A motor shaft plugs into a slotted steel hub, and this ring squeezes the hub onto it so that the key can't rattle when the drive reverses. The hub is 25 mm outside and 19 mm inside, with a 6.1 mm slot along one side. The ring rests against a collar on the hub, and the hub's seat is 13 mm long from there.

It turns at 5,500 rpm in a 50 mm bore, with torque peaks of 4.9 N m that the key also carries. Once the motor is on, the only way in is a 7 mm hole from outside, 15 mm off the axis and 6 mm behind the collar's face. Seen from the motor with the hole on top, it lies to the right of the axis. Whatever tightens the ring must always come up under that hole. The hub has a 3.1 mm cross hole opposite its slot, in the same plane. Quantity: 300 a year.

One screw has to do it, since only one can be reached. I turn a ring of C45, 44 mm across and 12 mm wide, and slit it 1.5 mm on one side. It clears the 50 mm bore by 3 mm.

An M4 screw crosses the slit 15.5 mm off the axis, in the middle of the width, so it lies 6 mm behind the collar and under the hole. Its head sits in a 7.5 mm bore and stays inside the ring's outline.

Opposite the slit a 3 mm dowel is pressed through the ring into the hub's cross hole. Without it the ring could turn on the hub before it is tight, and the key would miss the screw. The dowel doesn't stop the ring from going on back to front, and then the screw's head never comes up under the hole. So look before the dowel is pressed in: seen from the motor with the slit on the right, the head must point up.

Slit, screw seat and the hub's slot all take weight from one side. Two 6.5 mm holes through the other side balance them. The slit is cut last, so the bore is turned round.

The part in CadQuery (millimetres):

```python
"""Clamp ring."""

from math import cos, radians, sin
import cadquery as cq

LEAD = 0.4  # lead-in on shaft ends, spigots and bores
PIN_GRIP = 0.02  # holes for dowels and seats for keys are so much under size
CLEAR = {3: 3.4, 4: 4.5, 5: 5.5, 6: 6.6}
HEAD_BORE = {3: 6, 4: 7.5}
HUB_D = 25
CLAMP_D = 44
CLAMP_WIDTH = 12
CLAMP_SCREW = 15.5
CLAMP_SEAT = 6.5
CLAMP_SLIT = 1.5
BALANCE_D, BALANCE_CIRCLE, BALANCE_ANGLES = 6.5, (CLAMP_D + HUB_D) / 2, (152, 234)  # in the clamp ring, against its slit and screw seat and the hub's slot


def polar(r, angle):
    return r * cos(radians(angle)), r * sin(radians(angle))


def ring_of(d, angles):
    return [polar(d / 2, a) for a in angles]


BALANCE_HOLES = ring_of(BALANCE_CIRCLE, BALANCE_ANGLES)


def across(y):
    return cq.Workplane("XZ", origin=(CLAMP_SCREW, y, CLAMP_WIDTH / 2))


part = (
    cq.Workplane("XY")
    .circle(CLAMP_D / 2)
    .circle(HUB_D / 2)
    .extrude(CLAMP_WIDTH)
    .edges("%CIRCLE")
    .chamfer(LEAD)
)
part = (
    part.cut(across(CLAMP_D / 2).circle(HEAD_BORE[4] / 2).extrude(CLAMP_D / 2 - CLAMP_SEAT))
    .cut(across(CLAMP_SEAT).circle(CLEAR[4] / 2).extrude(CLAMP_SEAT))
    .cut(across(0).circle(4 / 2).extrude(CLAMP_D / 2))
)
pin_hole = (
    cq.Workplane("YZ", origin=(-CLAMP_D / 2, 0, CLAMP_WIDTH / 2))
    .circle((3 - PIN_GRIP) / 2)
    .extrude(CLAMP_D / 2)
)
balance_holes = cq.Workplane("XY").pushPoints(BALANCE_HOLES).circle(BALANCE_D / 2).extrude(CLAMP_WIDTH)
slit = cq.Workplane("XY").box(CLAMP_D, CLAMP_SLIT, CLAMP_WIDTH, centered=(False, True, False))

result = part.cut(pin_hole).cut(balance_holes).cut(slit)
```
